This is the track for the side rollers that keep a curved aluminium arm centred as it slides. It lies on the flat floor of a channel in the arm's flank, between radii of 1,091.75 and 1,138.25 mm about the arm's centre, and goes in through the channel's mouth, between 1,093.25 and 1,136.75 mm; it must cover 99.2° of the floor; the rollers are 22 mm in diameter, run on the band from 1,097 to 1,109 mm and press with up to 5 kN over 12 mm of width. They leave the track at both ends and return up to 1 mm off line, the ends of other rollers pass 4 mm above the floor, and 400 tracks are needed a year.

A roller load of 5,000 / 12 = 417 N/mm would dent the aluminium floor, so the track is hard 301 stainless.

It lies flat but curves in its own plane. Bending a strip some 43 mm wide on edge to this radius would stretch its rim by 21.5 / 1,115 = 1.9 %, and hard strip would buckle first. I therefore laser-cut the curve from flat stock, which keeps the hardness.

The track is 2 mm thick, which leaves 2 mm under the passing roller ends. It passes the channel's mouth with 0.3 mm to spare at each edge, and is then bonded to the floor, which is 1.8 mm wider on each side.

For the returning rollers each end is milled to a slope that falls 1.6 mm over the last 25 mm and leaves a tip of 0.4 mm. A roller 1 mm off line meets the slope and not an edge.

The part in build123d (millimetres):

```python
"""Side race."""

import math
from collections import namedtuple
from build123d import *

RIM_GAP = 0.3
TRACK_R = 1115
ROLLER_D = 40
RACE_T = 3
BOND, RACE_PLAY = 0.15, 0.1  # with ROLLER_D and RACE_T these give the channel's radii
CHANNEL_IN, CHANNEL_OUT = (TRACK_R + s * (ROLLER_D / 2 + RACE_PLAY + RACE_T + BOND) for s in (-1, 1))
SIDE_RACE_T = 2
RACE_ENDS, RACE_LIP, RAMP_ANGLE, RAMP_DROP = (-17.2, 82), 1.5, 1.3, 1.6  # the track's ends slope down toward the channel's floor
Y = Vector(0, 1, 0)
Z = Vector(0, 0, 1)
ADD = Mode.ADD
CUT = Mode.SUBTRACT
PLAN = Plane.XY
SIDE = Plane.XZ
SIDES = {-1: "near", 1: "far"}
Via = namedtuple("Via", "x y")


def sin(angle):
    return math.sin(math.radians(angle))


def cos(angle):
    return math.cos(math.radians(angle))


def polar(r, angle):
    """x and y from the arm's centre."""
    return -r * cos(angle), r * sin(angle)


def spot(point, z=Z, x=None):
    return Plane(origin=point, x_dir=x, z_dir=z).location


def outline(*points):
    """A sketch through corners (x, y) or (x, y, radius); a Via between two corners makes that side an arc."""
    edges, count = [], len(points)
    for k, p in enumerate(points):
        if not isinstance(p, Via):
            q, r = points[(k + 1) % count], points[(k + 2) % count]
            edges.append(Edge.make_three_point_arc(p[:2], tuple(q), r[:2]) if isinstance(q, Via) else Edge.make_line(p[:2], q[:2]))
    face = Face(Wire(edges))
    for p in points:
        if len(p) == 3:
            face = face.fillet_2d(p[2], [min(face.vertices(), key=lambda v: math.hypot(v.X - p[0], v.Y - p[1]))])
    return face if face.normal_at().Z > 0 else -face


def sector(r0, r1, a0, a1, corner=0):
    tip, mid = (corner,) if corner else (), (a0 + a1) / 2
    return outline((*polar(r0, a0), *tip), Via(*polar(r0, mid)), (*polar(r0, a1), *tip), (*polar(r1, a1), *tip), Via(*polar(r1, mid)), (*polar(r1, a0), *tip))


def prism(sketch, plane, start, end, mode=ADD, taper=0):
    """Extrudes a sketch of the plan, side or end view along z, y or x, with draft if taper gives one."""
    way = Y if plane is SIDE else plane.z_dir
    solid = Solid.extrude(Pos(way * start) * (plane * sketch), way * (end - start))
    if taper:
        walls = [face for face in solid.faces() if abs(face.normal_at().dot(way)) < 0.5]
        solid = solid.draft(walls, Plane(way * start, z_dir=way * (end - start)), taper)
    add(solid, mode=mode)


def side_race_ends():
    """A frame at each end of the strip: x along it, z up."""
    half = (RACE_ENDS[1] - RACE_ENDS[0]) / 2
    return [Rot(0, 0, s * half) * spot((-TRACK_R, 0, SIDE_RACE_T), Z, Y * s) for s in SIDES]


half, ramp = (RACE_ENDS[1] - RACE_ENDS[0]) / 2, TRACK_R * sin(RAMP_ANGLE)
with BuildPart() as race:
    prism(sector(CHANNEL_IN + RACE_LIP + RIM_GAP, CHANNEL_OUT - RACE_LIP - RIM_GAP, -half, half), PLAN, 0, SIDE_RACE_T)
    for end in side_race_ends():
        extrude(end * (SIDE * outline((-ramp, 0), (-ramp, -2 * RAMP_DROP), (ramp, 0))), ROLLER_D, both=True, mode=CUT)

result = race.part
```
